Two of the four rotors on a 31 g ducted toy quadcopter turn clockwise seen from above, and this is their propeller. Datum: the motor's top face, on its axis, z up.

- Shaft 0.8 mm in diameter, standing 5.2 mm out of the motor, plain and round.
- Duct throat 32.2 mm across at z = 2.8, its lip ending at z = 4.2. The blade tips must stay inside the duct.
- Struts, leads and the motor's housing reach up to z = 1.0.
- Lift of 7.8 gf in hover at about 30,500 rpm and 12 gf at about 38,000 rpm. Motor torque peaks at 0.9 mN·m.
- Blades strike walls and fingers, so they should bend before they break.
- It goes on and comes off without screws.
- 400,000 a year. Moulds open straight, and broad sections under about 0.6 mm do not fill reliably.

Thin blades and hard knocks point to PA6, which fills thin sections and is tough. The blades are 0.6 mm thick, 0.55 mm at the tip, with a cambered section to get lift from so thick a blade.

Four blades on a 30 mm diameter leave 1.1 mm to the duct's throat. Their pitch falls from about 30° near the hub to 18° at the tip. Seen from above no blade covers its neighbour outside the hub, so a straight mould releases them.

At 38,000 rpm a blade of about 0.04 g, centred 9 mm out, pulls with 0.00004 × 3,980² × 0.009 = 6 N. Over a root of about 3 mm² that is about 2 MPa.

Three flats on 0.75 mm grip the 0.8 mm shaft over about 3 mm. Peak torque asks 0.9/0.4 = 2.3 N of friction there, to be tested. The shaft bottoms on a shoulder, and a 0.6 mm hole above it lets the air out. A hollow round the bore's boss keeps the hub's walls thin.

CAD program (CadQuery, mm):

```python
"""Propeller CW."""

import math
import cadquery as cq

MOTOR_Z = 5.2
MOTOR_LENGTH = 15.0
SHAFT_OUT = 5.2
PROP_D, BLADES = 30.0, 4
HUB_R, HUB_FOOT_R, HUB_BOTTOM, DOME_Z, HUB_TOP = 3.4, 2.85, 21.7, 25.4, 28.0
HUB_BORE, HUB_GRIP_D, HUB_BOSS_D, HUB_WALL = 0.86, 0.75, 2.3, 0.75  # three flats grip the 0.8 mm shaft on HUB_GRIP_D
HUB_VENT_D = 0.6
BLADE_ROWS = [(1.9, -1.7, 24.8, 1.4, 22.3, 0.7), (4.1, -3.2, 25.1, 2.0, 22.1, 0.6), (6.3, -3.5, 25.1, 2.4, 22.1, 0.6), (8.5, -2.9, 24.9, 2.7, 22.2, 0.6),
              (10.7, -1.9, 24.4, 3.0, 22.3, 0.6), (12.9, -0.8, 24.0, 3.2, 22.5, 0.6), (15.1, 0.3, 23.8, 3.4, 22.8, 0.55)]
BLADE_CAMBER = 0.07  # the blades are 0.6 thick, the least that nylon fills
FOIL = [(0.04, 0.65), (0.15, 0.95), (0.32, 1.0), (0.5, 1.0), (0.68, 1.0), (0.85, 0.9), (0.96, 0.65)]  # share of the chord, share of the thickness: round nose, rounded tail


def dome_radius(r, rise):
    return (r**2 + rise**2) / (2 * rise)


def turned(points):
    """A polygon of (radius, height), revolved about z."""
    return cq.Workplane("XZ").polyline(points).close().revolve(360, (0, 0, 0), (0, 1, 0))


def camber_line(row, share):
    """A point of a blade's camber line, from the leading edge (0) to the trailing edge (1)."""
    _, y0, z0, y1, z1, _ = row
    return y0 + (y1 - y0) * share, z0 + (z1 - z0) * share + 4 * BLADE_CAMBER * (y1 - y0) * share * (1 - share)


def blade_section(row):
    """The aerofoil at one radius: its back from nose to tail, and its face from tail to nose."""
    r, y0, z0, y1, z1, thickness = row
    half = cq.Vector(0, 0, thickness / 2 * math.hypot(1, (z1 - z0) / (y1 - y0)))
    nose, tail = (half * (1.3 * full) for _, full in (FOIL[0], FOIL[-1]))
    back, face = ([cq.Vector(r, *camber_line(row, share)) + half * (way * full) for share, full in [(0, 0), *FOIL, (1, 0)][::way]] for way in (1, -1))
    return cq.Wire.assembleEdges([
        cq.Edge.makeSpline(points, tangents=ends, parameters=list(range(len(points))), scale=False)
        for points, ends in ((back, [nose, -tail]), (face, [-tail, nose]))
    ])


def blade():
    """One clockwise blade along +x."""
    wing = cq.Solid.makeLoft([blade_section(row) for row in BLADE_ROWS])
    disc = cq.Workplane("XY", origin=(0, 0, HUB_BOTTOM - 1)).circle(PROP_D / 2).extrude(HUB_TOP - HUB_BOTTOM)
    return cq.Workplane(obj=wing).intersect(disc)


def hub_room():
    """The hollow round the hub's boss, and the vented bore that the shaft bottoms in."""
    boss, roof = HUB_BOSS_D / 2, DOME_Z + 0.6
    depth = MOTOR_Z + MOTOR_LENGTH + SHAFT_OUT - HUB_BOTTOM
    foot = cq.Workplane("XY", origin=(0, 0, HUB_BOTTOM))
    return (
        foot.circle(HUB_BORE / 2).extrude(depth)
        .intersect(cq.Workplane("XY", origin=(0, 0, HUB_BOTTOM)).polygon(3, HUB_GRIP_D / math.cos(math.pi / 3)).extrude(depth))
        .union(turned([(boss - 0.05, HUB_BOTTOM), (HUB_FOOT_R - HUB_WALL, HUB_BOTTOM), (HUB_FOOT_R - HUB_WALL - 0.05, roof), (boss, roof)]))
        .union(turned([(0, HUB_BOTTOM), (HUB_BORE / 2 + 0.1, HUB_BOTTOM), (HUB_VENT_D / 2, HUB_BOTTOM + 0.5), (HUB_VENT_D / 2, HUB_TOP), (0, HUB_TOP)]))
    )


def make_propeller_cw():
    """About its axis, at its height over the floor that the aircraft stands on: the motor's top face, z = 0 in the brief, is at z = 20.2 here."""
    root = (  # above each blade the hub keeps its full radius
        cq.Workplane("YZ", origin=(1.0, 0, 0))
        .polyline([(-2.75, DOME_Z), (-2.75, DOME_Z - 0.45), (0, 23.75), (1.75, HUB_BOTTOM + 0.35), (2.1, HUB_BOTTOM + 0.35), (2.3, DOME_Z)])
        .close()
        .extrude(HUB_R)
        .intersect(turned([(0, HUB_BOTTOM), (HUB_R + 0.04, HUB_BOTTOM), (HUB_R, DOME_Z), (0, DOME_Z)]))
    )
    dome_r = dome_radius(HUB_R, HUB_TOP - DOME_Z)
    half_angle = math.asin(HUB_R / dome_r) / 2
    propeller = (
        cq.Workplane("XZ")
        .moveTo(0, HUB_BOTTOM)
        .lineTo(HUB_FOOT_R, HUB_BOTTOM)
        .lineTo(HUB_R, DOME_Z)
        .threePointArc((dome_r * math.sin(half_angle), HUB_TOP - dome_r * (1 - math.cos(half_angle))), (0, HUB_TOP))
        .close()
        .revolve(360, (0, 0, 0), (0, 1, 0))
    )
    for feature in (root, blade()):
        for i in range(BLADES):
            propeller = propeller.union(feature.rotate((0, 0, 0), (0, 0, 1), i * 360 / BLADES))
    return propeller.cut(hub_room())


result = make_propeller_cw()
```
